We need 100 spray tanks a year for a drone: 92 L, rated for 100 kg of liquid, resistant to crop chemicals and able to empty almost fully through two suction ports and a drain in its floor. With z from the ground, the origin at mid-machine and the nose toward −y, it hangs from eight welded-on bosses, 46 across and 12 high with their tops at z = 944, at (±200, ±238) and (±188, ±144), which together see 3.9 kN in a hard landing. The legs leave x = ±320 free, and the hub and its camera cover the roof from z = 1,042 up, as far forward as y = −328, so the 94 mm filler opening has to be reached in front of it, above a forward-looking radar that is screwed to the tank at z = 716. The tank also carries two pumps on brackets, at (185, −305) and (−185, 305), a rear radar and a terrain radar on its back wall, and on its roof a level sensor at (−55, −170) and a breather at (55, 120).

A closed 92 L vessel at 100 a year suits rotational moulding in HDPE: a two-part mould, a seamless body and a weldable material that stands the chemicals. The wall is 5 mm, but 8 mm in the roof, where the mould is heated more, and the openings are cut afterwards in a jig.

The body is 554 by 554 mm above z = 745. Below that it narrows to a floor of 360 by 244 at z = 560, so the liquid runs to the ports.

A column 110 mm wide stands out at the front to y = −372. Its flat face seats the radar, and a round shoulder on top tips the filler 24° forward, clear of the hub.

Four upright grooves, 32 mm deep, stiffen the side walls. If only four bosses took the landing, each would put 970 N / (π × 46 × 8 mm²) = 0.8 MPa of shear into the roof. Bending is far worse: with the roof round a boss taken as a round plate clamped 70 mm out, it comes to about 0.7 × 970 N / (8 mm)² = 11 MPa, and HDPE yields at 20 to 25 MPa. A 5 mm roof would see 27 MPa, and would hold only if all eight bosses shared the load, at 14 MPa.

The roof's extra 3 mm lies inward and takes 0.9 L. With side walls at x = ±272 the tank would then hold little more than 91 L up to its roof. So they stand at ±277, and the slopes below them are 5 mm further out too. That gives 1.8 L: the tank holds about 93 L, and stays inside the ±320 that the legs leave free.

The model, in CadQuery:

```python
"""Tank."""

import math
import cadquery as cq

SHEET_T = 3
TANK_ROWS = [(560, 180, 122), (624, 233, 233), (745, 277, 277), (932, 277, 277)]
TANK_WALL, TANK_R, TANK_FLOOR, TANK_TOP = 5, 16, TANK_ROWS[0][0], TANK_ROWS[-1][0]
TANK_ROOF = 8  # thicker than the walls, as the bosses bend it
TANK_SLOPE = math.degrees(math.atan2(TANK_ROWS[2][2] - TANK_ROWS[1][2], TANK_ROWS[2][0] - TANK_ROWS[1][0]))
COLUMN_W, COLUMN_Y, COLUMN_Z, BAFFLE_Y = 110, -372, 672, 95
SHOULDER_AT, NECK_TILT, SHOULDER_D = (0, -387, 966), 24, 155
FILLER_THREAD = 110
NECK_WALL = 8
FILTER_AT = (130, -82)
LEVEL_AT = (-55, -170)
BREATHER_AT = (55, 120)
INSERT_D = 9.5
INSERT_FLANGE = 2
PUMP_AT, BRACKET_HOLES, RADAR_HOLES = (185, -305, 602), [(-16, 55), (16, 55), (0, 105)], [(x, y) for x in (-38, 38) for y in (-16, 16)]
FRONT_INSERTS = [(s * x, z) for s in (-1, 1) for x, z in ((125, 798), (125, 878), (190, 878))]  # for accessories
SLOPE_INSERTS = [(x, up) for x in (-180, -130) for up in (16, 96)]
FRONT_RADAR_Z, REAR_RADAR_AT, TERRAIN_AT = 716, (-20, 850), (130, 325, 800)  # rear and terrain radar


def cos(a): return math.cos(math.radians(a))


def tan(a): return math.tan(math.radians(a))


def corners_of(x, y):
    return [(x, y), (-x, y), (-x, -y), (x, -y)]


def opposed(x, y):
    return [(x, y), (-x, -y)]


def spot(x=0, y=0, z=0, tilt=0, spin=0):
    """A place, tilted about x and then spun about its own z."""
    return (cq.Location((x, y, z)) * cq.Location((0, 0, 0), (1, 0, 0), tilt)
            * cq.Location((0, 0, 0), (0, 0, 1), spin))


def outline(points):
    """A polygon; a third number rounds that corner."""
    sketch = cq.Sketch().face(cq.Wire.makePolygon([cq.Vector(p[0], p[1], 0) for p in points], close=True))
    for x, y, r in (p for p in points if len(p) == 3):
        sketch = sketch.vertices(cq.NearestToPointSelector((x, y, 0))).fillet(r).reset()
    return sketch


def mirrored(half):
    """A closed outline from its half at x > 0."""
    return half + [(-p[0], *p[1:]) for p in reversed(half)]


def joints(body, *parts):
    """The edges of a body that none of its parts had: where the parts meet."""
    had = cq.Compound.makeCompound([e for p in parts for e in p.edges().vals()])
    return body.edges().filter(lambda e: had.distance(cq.Vertex.makeVertex(*e.positionAt(0.5).toTuple())) > 0.01)


NECK = spot(*SHOULDER_AT, tilt=NECK_TILT)
PUMP_REACH = -PUMP_AT[1] - TANK_ROWS[1][2] - (PUMP_AT[2] - SHEET_T - TANK_ROWS[1][0]) * tan(TANK_SLOPE) - INSERT_FLANGE / cos(TANK_SLOPE)
PUMP_BRACKET = spot(*PUMP_AT) * spot(0, 0, -SHEET_T)
PUMP_WALL = PUMP_BRACKET * spot(0, PUMP_REACH, 0, tilt=90 + TANK_SLOPE)
RADAR_REACH = TERRAIN_AT[1] - TANK_ROWS[2][2] - INSERT_FLANGE
RADAR_BRACKET = spot(*TERRAIN_AT, spin=180)
RADAR_WALL = RADAR_BRACKET * spot(0, RADAR_REACH, 0, tilt=90)
RADAR_SEATS = [spot(0, COLUMN_Y, FRONT_RADAR_Z, tilt=90), spot(REAR_RADAR_AT[0], TANK_ROWS[2][2], REAR_RADAR_AT[1], tilt=-90, spin=180)]
ENDS = [spot(), spot(spin=180)]
BRACKET_WALLS = [end * PUMP_WALL for end in ENDS] + [RADAR_WALL]
INSERTS = [seat * spot(x, y) for seat in RADAR_SEATS for x, y in RADAR_HOLES]
INSERTS += [wall * spot(x, y, -INSERT_FLANGE) for wall in BRACKET_WALLS for x, y in BRACKET_HOLES]
INSERTS += [spot(x, -TANK_ROWS[2][2], z, tilt=90) for x, z in FRONT_INSERTS]
INSERTS += [spot(0, -TANK_ROWS[1][2], TANK_ROWS[1][0], tilt=90 + TANK_SLOPE) * spot(*p) for p in SLOPE_INSERTS]
PORTS = [spot(x, y, TANK_FLOOR, tilt=180) for x, y in opposed(*FILTER_AT)] + [spot(*at, TANK_TOP) for at in (LEVEL_AT, BREATHER_AT)]
DRAIN = spot(0, 0, TANK_FLOOR, tilt=180)
TANK_HOLES = [(NECK, FILLER_THREAD - 2 * NECK_WALL), (DRAIN, 50), *[(p, 20) for p in PORTS], *[(p, INSERT_D) for p in INSERTS]]


def tank_body(wall):
    """The tank's outside, or with a wall the room for the liquid."""
    top = TANK_TOP - (TANK_ROOF - TANK_WALL if wall else 0)  # the roof's extra thickness lies inward
    rows = [*TANK_ROWS[:-1], (top, *TANK_ROWS[-1][1:])]

    def shrunk(points, plane):
        profile = cq.Workplane(plane).polyline(points).close()
        return profile.offset2D(-wall, "intersection") if wall else profile

    hopper = (
        shrunk(mirrored([(x, z) for z, x, y in rows]), "XZ").extrude(300, both=True)
        .intersect(shrunk(mirrored([(y, z) for z, x, y in rows]), "YZ").extrude(300, both=True))
        .edges().fillet(TANK_R - wall)
    )
    column = (
        shrunk([(-200, COLUMN_Z - 22), (-200, 906), (COLUMN_Y, 906), (COLUMN_Y, COLUMN_Z)], "YZ")
        .extrude(COLUMN_W / 2 - wall, both=True)
        .edges().fillet(12 - wall)
    )
    r = SHOULDER_D / 2 - wall
    shoulder = (
        cq.Workplane("XZ")
        .placeSketch(outline([(0, -wall), (r, -wall, 12 - wall), (r, -58 + 0.2 * wall, 30 - wall),
                              (40 - 0.7 * wall, wall - 150), (0, wall - 150)]))
        .revolve(360, (0, 0, 0), (0, 1, 0))
    )
    shoulder = cq.Workplane(obj=shoulder.val().moved(NECK))

    part = hopper
    for x, y in corners_of(1, BAFFLE_Y):  # moulded-in grooves stiffen the walls
        groove = (
            cq.Workplane("XY", origin=(0, 0, TANK_FLOOR))
            .placeSketch(outline([(x * 295, y - 30 - wall), (x * (245 - wall), y - 14 - 0.75 * wall, 10 + wall),
                                  (x * (245 - wall), y + 14 + 0.75 * wall, 10 + wall), (x * 295, y + 30 + wall)]))
            .extrude(TANK_TOP + 1 - TANK_FLOOR)
        )
        part = joints(part.cut(groove), part, groove).fillet(8 - wall)
    part = joints(part.union(column), part, column).fillet(6 + wall)
    part = joints(part.union(shoulder), part, shoulder).fillet(3 + wall)
    return part


holes = cq.Compound.makeCompound([
    cq.Solid.makeCylinder(d / 2, TANK_ROOF + 4, cq.Vector(0, 0, -TANK_ROOF - 2)).moved(place)
    for place, d in TANK_HOLES
])

result = tank_body(0).cut(tank_body(TANK_WALL)).cut(holes)
```
